- The turning core of a robot's shoulder-size joint. 1,200 a year.
- Datum: the lower face of its crossed roller bearing, 30 mm bore and 10 mm high; plus is toward the output. A 0.5 mm shim lies on the inner ring.
- Below: a 3 mm steel ring, both faces coated for a friction of 0.4 or more, then a gear cup with a Ø16 bore from −3 to −5.5 mm. Six M4 screws on a 23 mm circle press both on with 6 kN each and reach up to 9 mm. Between them stand three Ø4 dowels, up to 6.5 mm.
- Above: a plate with a Ø16 bore, 5.5 mm thick, seated at 17.5 mm. On a 38 mm circle it has six M4 screws, three Ø4 dowels and one M3. Plates must interchange.
- A still ring of Ø48 bore surrounds it from 10 to 14 mm.
- A Ø10 steel wire tube hangs from its middle; a 5.1 mm cable bundle passes through.
- 107 N m peak, in torque and in tilt.

Six short M4 screws at 6 kN each pull on this part's threads, so I choose 7075-T6, and turn it from bar so that all its seats share one axis.

Pilots of Ø15.99 at both ends centre the gear cup and the plate. The Ø30.01 journal is a light press in the bearing, and a Ø46 flange traps the shim; it clears the still ring by 1 mm. The flange is 7 mm thick and has 2 mm of metal outside its M4 threads.

The cup's threads are 10.4 mm deep, for 9 mm of screw. They leave 1.5 mm to the journal's surface, so the circle cannot grow. Toward the plate, three dowels carry 107 / 0.019 / 3 = 1.9 kN each. Their holes lie within 0.01 mm of their places from the pilot, so any plate fits, if need be under a press.

The wire tube is bonded in a Ø10 seat, 12 mm long. Above it the bore narrows to Ø8, which stops the tube and passes the cables.

The model, in build123d:

```python
"""Large output hub. The brief's datum, the lower face of the bearing, lies at z = 27.5."""

from dataclasses import dataclass
from build123d import *

PILOT = 0.01  # on the diameter of what centres the gear, the rear flange and the encoder rings, H6/h5
PRESS = 0.02  # of steel pins in reamed holes
SHIM_T = 0.5  # behind each inner ring; chosen in steps of 0.01, so that the ring lies 0 to 0.01 over the hub's face
LEAD_IN = 0.4
SPLIT_GAP = 0.5  # each side of a joint's split
PITCH = {2: 0.4, 2.5: 0.45, 3: 0.5, 4: 0.7, 5: 0.8, 6: 1, 8: 1.25}
SUNK = 0.2  # countersunk heads below the surface
LIP_SCREW = 3
LIP_SCREW_L = 8
LEDGE = 0.9
CLOCK_PIN_L = 5
ROTOR_LAND = 5
NOSE_SHORT = 0.3
NOSE_NUT_H = 8
BEARING_W = 5
SPRING_H = 1.4
SEAL_W = 3
SEAL_STOP = 1
WIRE_TUBE_D = 10
WIRE_TUBE_SEAT = 12
CLIP_SCREW = 3
HUB_WAY = 8
MOTOR_WALL = 4.5
REAR_T = 4
WINDING_GAP = 1
CUP_BOSS_T = 2.5
SPLINE_COLLAR_H = 1.5
WAVE_HUB_H = 2
BRAKE_H = 14
CODE_RING_T = 1.5
CODE_GAP = 0.5
CODE_WEB = 3
STACK_H, READER_T, BOARD_GAP = 20, 1, 3.7  # rear flange to the encoder reader, and on to the drive board
BOARD_PCD = 48
LEAD_HOLE = 4  # motor leads through the rear flange


@dataclass(frozen=True)
class Size:
    """One size of joint. z runs along its axis toward the output, from the split in the middle of the band."""

    name: str
    d: float  # housings and band
    band_w: float
    lip_d: float  # under the band
    rim_d: float  # bore of the lips
    lip_screws: int
    lip_screw_z: float
    gear: int  # strain wave frame size
    ratio: int
    spline_z: float  # seat of the circular spline
    spline_d: float
    spline_w: float
    spline_pcd: float
    spline_bolts: int
    cup_l: float
    boss_d: float
    boss_pcd: float
    pilot_d: float
    hub_screw: float  # and the dowels between these screws
    cup_dowel_l: float
    flange_dowel_l: float
    hub_d: float
    hub_pcd: float
    clip_angle: float  # of the harness's clip round the output flange
    roller_bore: float  # crossed roller bearing
    roller_od: float
    roller_w: float
    shoulder_d: float  # inside of the shoulders of its outer ring
    inner_ring_t: float
    outer_ring_t: float
    bell_bore: float
    bell_t: float
    stator_d: float
    stack: float
    winding: float  # end winding, each side
    air_gap_d: float
    rotor_bore: float
    brake_d: float
    brake_pcd: float
    rated: float  # N m at the output
    peak: float

    cup_d = property(lambda s: s.gear * 2.54)
    spline_top = property(lambda s: s.spline_z + s.spline_w)
    collar_top = property(lambda s: s.spline_top + SPLINE_COLLAR_H)
    cup_top = property(lambda s: s.spline_top + s.cup_l)
    roller_z = property(lambda s: s.cup_top + s.inner_ring_t)
    roller_top = property(lambda s: s.roller_z + s.roller_w)
    roller_pcd = property(lambda s: (s.roller_bore + s.roller_od) / 2)
    race_d = property(lambda s: s.roller_pcd - 2.5)  # outside of the shoulders of the inner ring
    bolt_z = property(lambda s: s.roller_top + s.outer_ring_t)
    hub_top = property(lambda s: s.bolt_z + 3.5)
    hub_foot = property(lambda s: s.cup_top - CUP_BOSS_T + 0.3)
    cup_dowel_depth = property(lambda s: s.cup_dowel_l + 1 - CUP_BOSS_T - s.inner_ring_t)
    bell_top = property(lambda s: s.hub_top + s.bell_t)
    floor_z = property(lambda s: s.spline_z - MOTOR_WALL)
    stack_top = property(lambda s: s.floor_z - WINDING_GAP - s.winding)
    stack_z = property(lambda s: s.stack_top - s.stack)
    waist_l = property(lambda s: max(s.stack - 2 * ROTOR_LAND, 0))
    motor_end = property(lambda s: s.stack_z - s.winding - WINDING_GAP)
    stator_seat = property(lambda s: s.stator_d + 0.05)
    rear_z = property(lambda s: s.motor_end - REAR_T)
    rear_d = property(lambda s: s.stator_d + 10)
    rear_pcd = property(lambda s: s.stator_d + 5)
    front_bearing_z = property(lambda s: s.spline_z - SEAL_STOP - SEAL_W - BEARING_W)
    rear_bearing_z = property(lambda s: s.rear_z + 1 + SPRING_H)
    wave_z = property(lambda s: s.spline_z + SPLIT_GAP)
    wave_top = property(lambda s: s.spline_top + WAVE_HUB_H)
    nose = property(lambda s: s.wave_top + NOSE_NUT_H - SEAL_W - NOSE_SHORT)
    shaft_end = property(lambda s: s.rear_z - BRAKE_H - CODE_GAP - CODE_WEB)
    tube_end = property(lambda s: s.shaft_end - CODE_GAP - CODE_RING_T - CODE_WEB)
    tube_l = property(lambda s: s.hub_foot + WIRE_TUBE_SEAT - s.tube_end)
    reader_z = property(lambda s: s.rear_z - STACK_H)
    board_z = property(lambda s: s.reader_z - READER_T - BOARD_GAP)
    lead_r = property(lambda s: s.brake_d / 2 + LEAD_HOLE / 2)
    ledge_d = property(lambda s: s.rim_d - 2 * LEDGE)
    bore_depth = property(lambda s: s.band_w / 2 + 6)
    slot_floor = property(lambda s: s.lip_d / 2 - CLOCK_PIN_L - 2 * SUNK)
    rim_tap = property(lambda s: LIP_SCREW_L + SUNK - (s.lip_d - s.rim_d) / 2 + 1.6 * PITCH[LIP_SCREW])
    rim_on_motor = property(lambda s: s.spline_top > 0)  # else the gear housing carries the fixed rim
    posts_on_brake = property(lambda s: s.brake_d > BOARD_PCD)  # else the standoffs stand on the rear flange


LARGE = Size("Large", d=91, band_w=25, lip_d=88, rim_d=82, lip_screws=12, lip_screw_z=7.2,
             gear=20, ratio=100, spline_z=-4, spline_d=70, spline_w=7.5, spline_pcd=62, spline_bolts=12, cup_l=21,
             boss_d=32, boss_pcd=23, pilot_d=16, hub_screw=4, cup_dowel_l=12, flange_dowel_l=12, hub_d=46, hub_pcd=38, clip_angle=65,
             roller_bore=30, roller_od=55, roller_w=10, shoulder_d=48, inner_ring_t=3, outer_ring_t=4, bell_bore=71, bell_t=5.5,
             stator_d=70, stack=20, winding=5, air_gap_d=51, rotor_bore=40, brake_d=56, brake_pcd=50, rated=52, peak=107)
HUB_SCREWS, HUB_DOWELS = 6, 3
UP = (Align.CENTER, Align.CENTER, Align.MIN)


def half_section(*corners, plane=Plane.XZ):
    """Half section of a round piece from corners (diameter, z) or (diameter, z, chamfer)."""
    spots, points = [Vector(c[0] / 2, c[1]) for c in corners], []
    for k, (corner, here) in enumerate(zip(corners, spots)):
        neighbours = (spots[k - 1], spots[(k + 1) % len(spots)])
        points += [here + (p - here).normalized() * corner[2] for p in neighbours] if len(corner) > 2 else [here]
    with BuildSketch(plane) as section:
        with BuildLine():
            Polyline(*points, close=True)
        make_face()
    return section.sketch


def bolt_circle(pcd, count, z=0.0, start=0.0):
    return [Rot(0, 0, start + 360 * k / count) * Pos(pcd / 2, 0, z) for k in range(count)]


def cup_screws(s, z):
    return bolt_circle(s.boss_pcd, HUB_SCREWS, z)


def cup_dowels(s, z):
    """Tight in the hub. The inner retainer's coated faces carry the flexspline's torque without slip; the dowels hold the link if the screws ever slacken."""
    return bolt_circle(s.boss_pcd, HUB_DOWELS, z, 180 / HUB_SCREWS)


def flange_screws(s, z):
    return bolt_circle(s.hub_pcd, HUB_SCREWS, z, 180 / HUB_SCREWS)


def flange_dowels(s, z):
    """They carry it on from the hub into the output flange."""
    return bolt_circle(s.hub_pcd, HUB_DOWELS, z)


def clip_screw(s, z):
    """Through the output flange into the hub, between two of the flange's screws; x points outward."""
    return Rot(0, 0, s.clip_angle) * Pos(s.hub_pcd / 2, 0, z)


s = LARGE

pilot, journal, seat = s.pilot_d - PILOT, s.roller_bore + PRESS / 2, s.hub_foot + WIRE_TUBE_SEAT
with BuildPart() as hub:
    revolve(half_section((pilot, s.hub_foot, 0.3), (pilot, s.roller_z), (journal, s.roller_z, LEAD_IN), (journal, s.roller_top + SHIM_T),
                         (s.hub_d, s.roller_top + SHIM_T), (s.hub_d, s.hub_top, LEAD_IN), (pilot, s.hub_top), (pilot, s.bell_top, LEAD_IN),
                         (HUB_WAY, s.bell_top, LEAD_IN), (HUB_WAY, seat), (WIRE_TUBE_D, seat), (WIRE_TUBE_D, s.hub_foot, 0.3)), Axis.Z)
    with Locations(*cup_screws(s, s.roller_z)):
        Cylinder(s.hub_screw / 2, 2.6 * s.hub_screw, align=UP, mode=Mode.SUBTRACT)
    with Locations(*cup_dowels(s, s.roller_z)):
        Cylinder((s.hub_screw - PRESS) / 2, s.cup_dowel_depth, align=UP, mode=Mode.SUBTRACT)
    with Locations(*flange_screws(s, s.hub_top)):
        Hole(s.hub_screw / 2)
    with Locations(*flange_dowels(s, s.hub_top)):
        Hole((s.hub_screw - PRESS) / 2)
    with Locations(clip_screw(s, s.hub_top)):
        Hole(CLIP_SCREW / 2)

result = hub.part
```
